- Finishes the nose of a drone's camera: it must hold the two halves of the case together there, keep the lens barrel in, and take knocks before the glass does.
- Datum: front end of the nose, on the optical axis.
- The nose is 38 mm across and 11 mm long, printed in two halves that part along the axis. Its bore is 33 mm.
- The lens barrel is 32.4 mm across and ends flush with the nose.
- The lens is the craft's lowest point and has little ground clearance on landing, so nothing may stand more than 6 mm beyond the nose.
- Must come off for service without tools that could mark the lens.
- Salt spray; 50 a year.

One closed ring round the nose does all three jobs. I turn it from 6061-T6 and anodise it; a printed ring this thin would chip at the first knock on a pad.

The skirt runs 9 mm back over the nose, so it grips both halves and still stops 2 mm short of the case. Its bore is 38.4 mm, which leaves 0.2 mm all round for print error and a few dots of silicone. These hold the ring and peel off by hand. The skirt's wall is 1.9 mm.

In front, a lip closes the opening to 31 mm. It overlaps the barrel by 0.7 mm all round, enough to keep it in. The lip stands 3 mm proud, half of what is allowed, so a flat surface meets metal first. Its outer edge has a 1.5 mm chamfer.

CAD program (build123d, mm):

```python
"""Lens ring."""

from build123d import *

LEAD_IN = 0.4
GLUE_GAP = 0.2
NOSE_D = 38
LENS_D = 33
LENS_RING_R, LENS_RING_PROUD = NOSE_D / 2 + 2.1, 3


def outline(points, radius=0, plane=Plane.XY):
    with BuildSketch(plane) as sketch:
        with BuildLine():
            FilletPolyline(*points, radius=radius, close=True) if radius else Polyline(*points, close=True)
        make_face()
    return sketch.sketch


def half_section(profile):
    """A profile of (radius, height) points, to be revolved about z."""
    return outline(profile, plane=Plane.XZ)


C = LEAD_IN
HOOD_R = NOSE_D / 2 + GLUE_GAP
HOOD_PROFILE = [(HOOD_R + C, -9), (LENS_RING_R, -9), (LENS_RING_R, 1.5), (LENS_RING_R - 1.5, LENS_RING_PROUD), (LENS_D / 2 - 1, LENS_RING_PROUD), (LENS_D / 2 - 1, 0), (HOOD_R, 0), (HOOD_R, C - 9)]

with BuildPart() as ring:
    revolve(half_section(HOOD_PROFILE), Axis.Z)

result = ring.part
```
